This part joins a microscope's stage and condenser to the focus slide. Measure forward from the slide's flat face, down from the stage plate's underside, and sideways from the centre.

- Slide: M4 threads 20 mm either side, 21.5 and 56.5 mm down.
- Stage plate: lies on top, with M5 screws 8 mm forward, 19 mm either side. A hand presses on it with 20 N, 100 mm forward.
- Condenser carrier: 48 mm wide, 49.5 mm tall, its back 19 mm forward. Its top travels from 10.2 to 23 mm down. Its 60 degree dovetail has a 20 mm neck and is 5 mm deep; an 8 mm wide rack on it reaches 9 mm back.
- Its stop screw, 4 mm thick, stands out 2.5 mm at 19.5 mm right and must stop 44.5 mm down, under 25 N.
- Pinion: 6.5 mm forward, 43.5 mm down, 9 mm over its teeth, inserted from the right. Its ends bear 26 mm either side: the right one is 9.4 mm thick, with a 90 degree conical head 11.2 mm wide, and the left one 5.9 mm.

Yearly need: 3,000.

The dovetail and the rack's channel run straight from top to bottom, so the part is a length of aluminium extrusion. Its back, top and ways are milled, and it is hard anodised because the carrier slides on it.

It is 63.5 mm tall. With the condenser at its lowest, 63.5 - 23 = 40.5 mm of the carrier is still guided. The ways have 0.05 mm of play.

The hand's 20 N act 81 mm in front of the front edge, and the stage screws stand 11 mm behind it. Each screw is pulled with 20 x 81 / 11 / 2 = 74 N, which an M5 thread 11.5 mm deep holds easily.

The carrier's back passes right over the M4 screws, so their heads lie in counterbores 7 mm deep. The pinion's bore is 9.5 mm from the right, to let the teeth through, and 6 mm on the left. A countersink at the right takes the pinion's conical head. A slot 3 mm deep receives the stop screw, and its lower end is the stop.

The model, in CadQuery:

```python
"""Stage bracket.

x runs backward, y to the left and z up. The slide's flat face is at x = 70,
the centre at y = 0 and the stage plate's underside at z = 164.5.
"""

from math import radians, tan
import cadquery as cq

COARSE = {2: 0.4, 2.5: 0.45, 3: 0.5, 4: 0.7, 5: 0.8, 6: 1}  # ISO metric pitches
CLEAR = {2: 2.4, 2.5: 2.9, 3: 3.4, 4: 4.5, 5: 5.5}
PLAY = 0.05
FLANK = tan(radians(30))


def both(half):
    """A closed outline from the half with a positive second coordinate."""
    return [*half, *((u, -v) for u, v in reversed(half))]


SLIDE_X = 70
STAGE_Z = 164.5  # underside of the stage plate
BRACKET_X, BRACKET_Y, BRACKET_Z = 51, 26, 101  # bracket and carrier are plain lengths of profile
LIFT_X = 63.5
LIFT_Z = 121
LIFT_NECK = 10
LIFT_FLOOR = 56.3
LIFT_RANGE = (-12, 0.8)
RACK_CHANNEL = 60.5, 4.5
BRACKET_SECTION = both([
    RACK_CHANNEL,
    (LIFT_FLOOR, RACK_CHANNEL[1]),
    (LIFT_FLOOR, LIFT_NECK + PLAY + (LIFT_FLOOR - BRACKET_X) * FLANK),
    (BRACKET_X + 0.5, LIFT_NECK + PLAY + 0.5 * FLANK),
    (BRACKET_X, LIFT_NECK + PLAY + 0.5 * FLANK),
    (BRACKET_X, BRACKET_Y),
    (54.5, BRACKET_Y),
    (55.3, BRACKET_Y - 0.8),
    (56.1, BRACKET_Y),
    (SLIDE_X, BRACKET_Y),
])
LIMIT_Y, LIMIT_Z = -19.5, 132
LIMIT_WIDTH, LIMIT_DEPTH, COUNTERBORE = 4.2, 3, 8

bracket = (
    cq.Workplane("XY", origin=(0, 0, BRACKET_Z))
    .polyline(BRACKET_SECTION)
    .close()
    .extrude(STAGE_Z - BRACKET_Z)
)

# slot for the limit screw
slot_low = LIMIT_Z + LIFT_RANGE[0] + 0.1
slot_high = LIMIT_Z + LIFT_RANGE[1] + 0.7
limit_slot = (
    cq.Workplane("YZ", origin=(BRACKET_X, 0, 0))
    .center(LIMIT_Y, (slot_low + slot_high) / 2)
    .slot2D(slot_high - slot_low + LIMIT_WIDTH, LIMIT_WIDTH, 90)
    .extrude(LIMIT_DEPTH)
)
bracket = bracket.cut(limit_slot)

# counterbored clearance holes for the M4 screws, at z = 108 and 143
front = cq.Plane(origin=(BRACKET_X, 0, (108 + 143) / 2), xDir=(0, 1, 0), normal=(-1, 0, 0))
bracket = (
    bracket.copyWorkplane(cq.Workplane(front))
    .rarray(2 * 20, 143 - 108, 2, 2)
    .cboreHole(CLEAR[4], COUNTERBORE, 7)
)

# M5 threads for the stage screws, with the core running on to the drill's point
thread, core = 5, 5 - COARSE[5]
thread_depth = 11.5
core_depth = thread_depth + 2 * COARSE[5]
stage_thread = (
    cq.Workplane("XZ", origin=(62, 19, STAGE_Z))
    .polyline([
        (0, 1),
        (thread / 2, 1),
        (thread / 2, -thread_depth),
        (core / 2, -thread_depth),
        (core / 2, -core_depth),
        (0, -core_depth - 0.3 * core),
    ])
    .close()
    .revolve(360, (0, 0), (0, 1))
)
bracket = bracket.cut(stage_thread).cut(stage_thread.mirror("XZ"))

# reamed bores of the lift: a countersunk blind one and a smaller one right through
bore, sink, bore_depth = 9.5, 11.6, 32
lift_bore = (
    cq.Workplane("XY", origin=(LIFT_X, -BRACKET_Y, LIFT_Z))
    .polyline([
        (0, -1),
        (sink / 2, -1),
        (sink / 2, 0),
        (bore / 2, (sink - bore) / 2),
        (bore / 2, bore_depth),
        (0, bore_depth + 0.3 * bore),
    ])
    .close()
    .revolve(360, (0, 0), (0, 1))
)
lift_through = (
    cq.Workplane("XZ", origin=(LIFT_X, 0, LIFT_Z))
    .circle(6 / 2)
    .extrude(BRACKET_Y, both=True)
)
bracket = bracket.cut(lift_bore).cut(lift_through)

result = bracket
```
